A motor plate swings on a steel shelf and is pulled into mesh with a rack by a spring on an M8 threaded rod. Please design the fixed anchor for that rod.

Take the shelf's top as height 0 and the pinion's axis as the origin. The rod runs level, square to the rack, 33 mm above the shelf and 57 mm to the side of the axis. The anchor's middle is 68 mm from the axis, toward the rack. The swinging plate's edge comes to 56 mm from the axis on that side and moves up to 4 mm closer to the anchor.

The rod pulls with a steady 360 N away from the rack. The anchor must hold the rod without a nut behind it. Steel dust gets in. We need 180 a year.

The anchor is a small upright that takes a pull 33 mm above its foot. I saw it from S235 flat, 12 x 25 mm and 46 mm high, drill and tap it M8, and weld it to the shelf along the face toward the rack and at both ends, but not along the face toward the plate.

The bending at the foot is 360 x 33 = 11,900 N mm. A section 25 mm wide and 12 mm thick has 600 mm³, so the stress is 20 MPa. The 12 mm also gives 1.5 diameters of thread, enough to hold the rod with no nut.

Thickness is limited by the swinging plate. With its middle at 68 mm, the post's near face is 62 mm from the axis: 6 mm from the plate at rest, and still 2 mm when the plate has swung fully in. The plate slides on the shelf itself, so a 3 mm fillet along this face would stop it 1 mm short. The pull lifts the opposite edge of the foot, where the weld is: 11,900 / 12 = 990 N on a 3 mm fillet 25 mm long, or 19 MPa. Around the thread there remain 8.5 mm at each side and 9 mm above.

The part in FreeCAD (millimetres):

```python
"""Spring post. The origin is on the rod's axis, in the middle of the post; x runs along the rod, and the shelf's top is at z = -33."""

import FreeCAD as App
import Part
from FreeCAD import Vector

X = Vector(1, 0, 0)
SPRING_Z = 33
LUG_X = 12
LUG_Y = 25
LUG_TOP = 46

bottom = 0
hole = 8

post = Part.makeBox(LUG_X, LUG_Y, LUG_TOP - bottom, Vector(-LUG_X / 2, -LUG_Y / 2, bottom - SPRING_Z))
result = post.cut(Part.makeCylinder(hole / 2, LUG_X, Vector(-LUG_X / 2, 0, 0), X))

Part.show(result)
```
